A bench microscope carries its arm and optical head on a single post. Design the post. Heights are from the foot's top face, on the post's axis.

- Foot: steel plate 7.94 mm thick, flat for 28 mm around the axis. It has a 9 mm hole on the axis, countersunk from below for an M8 screw 25 mm long, and a 4 mm dowel 13 mm behind the axis that stands 5 mm proud.
- Arm: its underside, 26 mm wide, must rest at 89.5 mm. It has a blind bore of 12 mm, 16 mm deep, on the axis. An M6 cone-point screw enters this bore from the left, looking forwards, at 97.5 mm.
- The arm must not turn on the post, nor the post on the foot.
- Arm and head weigh about 20 N, acting 60 mm in front of the axis; forced focusing adds 1 N m.
- Dry rooms, frequent handling.
- 400 a year.

The post has to hold the arm square at 89.5 mm and keep it from turning. It is turned from free-cutting steel bar and painted black.

The body is 26 mm in diameter, as wide as the arm. At the foot it spreads through a cove and a step to a 43 mm collar, which gives the joint a broad base within the flat area. An M8 thread, 20 mm deep, takes the screw from below; about 17 mm of it is used. A reamed hole, 5 mm deep, takes the dowel as a press fit.

On top an 11.98 mm spigot, 15 mm long, enters the arm's bore and stops 1 mm short of its end, so the arm rests on the shoulder. A relief groove lets it seat there. That groove, 10.9 mm in diameter, is the weakest section: 20 x 60 + 1000 = 2200 N mm gives about 17 MPa. A 90° dimple, 8 mm above the shoulder, receives the cone point and keys the arm.

The part in CadQuery (millimetres):

```python
"""Pillar."""

import cadquery as cq

PILLAR_D = 26
PILLAR_H = 89.5
COVE_H = 20
COLLAR_D, COLLAR_H, STEP_D, STEP_H, COVE_D = 43, 4, 37, 7, 32
SPIGOT_D = 12
SPIGOT_L = 15
BOLT_D = 8
ARM_SET_D = 6
ARM_SET_Z = 8
PILLAR_PIN_D = 4
PILLAR_PIN_SUNK = 5
PILLAR_PIN_R = 13
PITCH = {2: 0.4, 2.5: 0.45, 3: 0.5, 4: 0.7, 5: 0.8, 6: 1, 8: 1.25}  # metric coarse
BOLT_TAP = 20
DOWEL_PRESS = 0.02


def rod(d, z0, z1):
    """A cylinder on the axis, to add to a turned piece or to take from it."""
    return cq.Workplane("XY", origin=(0, 0, min(z0, z1))).circle(d / 2).extrude(abs(z1 - z0))


def rim(*corners):
    """Picks the circular edges of a turned piece at these (diameter, z)."""
    return lambda e: e.geomType() == "CIRCLE" and any(
        abs(2 * e.radius() - d) < 0.005 and abs(e.Center().z - z) < 0.005 for d, z in corners
    )


def relief(d, pitch, shoulder):
    """The groove at the plain spigot's root, which lets the arm seat on the shoulder. It is sized like the run-out of a thread of this pitch."""
    return (
        cq.Workplane("XY", origin=(0, 0, shoulder))
        .circle((d + 1) / 2)
        .circle((d - 1.4 * pitch) / 2)
        .extrude(2 * pitch)
    )


def drilled(d, depth):
    """A blind hole down from the origin, with the drill's point."""
    return (
        cq.Workplane("XZ")
        .polyline([(0, 0), (d / 2, 0), (d / 2, -depth), (0, -depth - 0.3 * d)])
        .close()
        .revolve(360, (0, 0, 0), (0, 1, 0))
    )


def core_drill(d, depth):
    """The drill for a tapped hole, and how deep it goes."""
    return {8: 6.8}.get(d, round(d - PITCH[d], 2)), depth + 3 * PITCH[d]


def tapped(d, depth):
    return rod(d, 0, -depth).union(drilled(*core_drill(d, depth)))


def reamed(d, depth):
    """A blind reamed hole, over the deeper one that was drilled for it."""
    return rod(d, 0, -depth).union(drilled(round(d - 0.2, 1), depth + 0.5))


def pillar_blank():
    spigot = rod(SPIGOT_D - 0.02, PILLAR_H, PILLAR_H + SPIGOT_L).faces(">Z").edges().chamfer(1)
    return (
        cq.Workplane("XZ")
        .moveTo(0, 0)
        .lineTo(0, PILLAR_H)
        .lineTo(PILLAR_D / 2, PILLAR_H)
        .lineTo(PILLAR_D / 2, COVE_H)
        .tangentArcPoint((COVE_D / 2, STEP_H), relative=False)
        .lineTo(STEP_D / 2, STEP_H)
        .lineTo(STEP_D / 2, COLLAR_H)
        .lineTo(COLLAR_D / 2, COLLAR_H)
        .lineTo(COLLAR_D / 2, 0)
        .close()
        .revolve(360, (0, 0, 0), (0, 1, 0))
        .edges()
        .filter(rim((COLLAR_D, COLLAR_H), (STEP_D, STEP_H)))
        .fillet(2)
        .union(spigot)
        .cut(relief(SPIGOT_D, 0.8, PILLAR_H))
        .cut(tapped(BOLT_D, BOLT_TAP).rotate((0, 0, 0), (1, 0, 0), 180))
    )


# a dowel keys it to the foot, and a cone point to the arm
dowel_hole = (
    reamed(PILLAR_PIN_D - DOWEL_PRESS, PILLAR_PIN_SUNK)
    .rotate((0, 0, 0), (1, 0, 0), 180)
    .translate((-PILLAR_PIN_R, 0, 0))
)
arm_set = (
    cq.Workplane("XZ")
    .polyline([(0, 0), (ARM_SET_D / 2, 0), (0, -ARM_SET_D / 2)])
    .close()
    .revolve(360, (0, 0, 0), (0, 1, 0))
    .union(drilled(1.5, 2.4))
    .rotate((0, 0, 0), (1, 0, 0), -90)
    .translate((0, SPIGOT_D / 2, PILLAR_H + ARM_SET_Z))
)

result = pillar_blank().cut(dowel_hole).cut(arm_set)
```
